Spring bolts on top of a drone hold its battery down, and each needs a body to slide in. Take y outward from the drone's centre and z up from the top plate, whose opening ends at y = 48.5. The bolt is 4 mm in diameter and 15 mm long, with its axis at z = 5 and its tip at y = 45.2 when shut. It must draw back by 3.5 mm and stop at both ends. A spring behind it, 3.7 mm across, needs 10.8 mm with the bolt shut. The finger knob stands on a 3 mm bush at y = 58, and its 7 mm head starts at z = 9.5. Nylon posts under the plate, at x = ±11.5 and y = 52.5 and 62, can take fixings. Somebody will lift the whole drone by its battery, which puts 91 N upward on the tip. Yearly need: 200, used in rain and dust.

The 91 N acts inboard of any possible fixing and tries to tip the housing up, so I want a stiff foot and barrel in one piece. It is milled from 6061 and anodised.

The foot is 30 mm wide and 2.5 mm thick, with four 3.2 mm holes over the posts. The barrel is 7.6 mm wide and 8.6 mm high, which stays under the knob's head. A 4.1 mm bore runs in from the inboard end and stops at y = 71, where 1 mm of metal remains as the spring's seat: 15 mm of bolt and 10.8 mm of spring fill it from the tip.

A slot in the barrel's top, 3.2 mm wide and 6.5 mm long, lets the 3 mm bush travel exactly 3.5 mm. Its ends are the stops, and it also keeps the bolt from turning.

The model, in FreeCAD:

```python
"""Latch housing."""

import FreeCAD as App
import Part
from FreeCAD import Vector

LATCH_FROM, LATCH_TO, LATCH_W, LATCH_T, BARREL_W, BARREL_H, BARREL_TO = 48.6, 68, 30, 2.5, 7.6, 8.6, 72
LATCH_SCREW_X, LATCH_SCREW_YS = 11.5, (52.5, 62)
LATCH_SCREWS = [(x, y) for x in (-LATCH_SCREW_X, LATCH_SCREW_X) for y in LATCH_SCREW_YS]
BOLT_D = 4
BOLT_Z = 5
BOLT_THROW = 3.5
BOLT_KNOB = 58
BOLT_FLOOR = 71
KNOB_BUSH_D = 3
KNOB_SLOT = 3.2


def rod(radius, start, end):
    """A cylinder from one point to another."""
    way = Vector(*end) - Vector(*start)
    return Part.makeCylinder(radius, way.Length, Vector(*start), way)


def block(x, y, z):
    """A box between two values on each axis."""
    return Part.makeBox(abs(x[1] - x[0]), abs(y[1] - y[0]), abs(z[1] - z[0]), Vector(min(x), min(y), min(z)))


def slot(length, width, height, centre):
    """An upright slot with round ends, long in y, from its centre at the bottom."""
    r = width / 2
    h = length / 2 - r
    a, b = Vector(r, -h, 0), Vector(r, h, 0)
    c, d = Vector(-r, h, 0), Vector(-r, -h, 0)
    wire = Part.Wire([
        Part.LineSegment(a, b).toShape(),
        Part.Arc(b, Vector(0, h + r, 0), c).toShape(),
        Part.LineSegment(c, d).toShape(),
        Part.Arc(d, Vector(0, -h - r, 0), a).toShape(),
    ])
    return Part.Face(wire).extrude(Vector(0, 0, height)).translated(centre)


part = block((-LATCH_W / 2, LATCH_W / 2), (LATCH_FROM, LATCH_TO), (0, LATCH_T))
part = part.makeFillet(2, [e for e in part.Edges if e.BoundBox.ZLength > LATCH_T / 2])
for x, y in LATCH_SCREWS:
    part = part.cut(rod(1.6, (x, y, -1), (x, y, LATCH_T + 1)))

part = part.fuse(block((-BARREL_W / 2, BARREL_W / 2), (LATCH_FROM, BARREL_TO), (0, BARREL_H))).removeSplitter()
top_sides = [e for e in part.Edges
             if e.CenterOfMass.z > BARREL_H - 0.01 and abs(e.CenterOfMass.x) > BARREL_W / 4]
part = part.makeChamfer(1.5, top_sides)

part = part.cut(rod(BOLT_D / 2 + 0.05, (0, LATCH_FROM, BOLT_Z), (0, BOLT_FLOOR, BOLT_Z)))
part = part.cut(slot(BOLT_THROW + KNOB_BUSH_D, KNOB_SLOT, 5, Vector(0, BOLT_KNOB + BOLT_THROW / 2, BOLT_Z)))

result = part.removeSplitter()
Part.show(result)
```
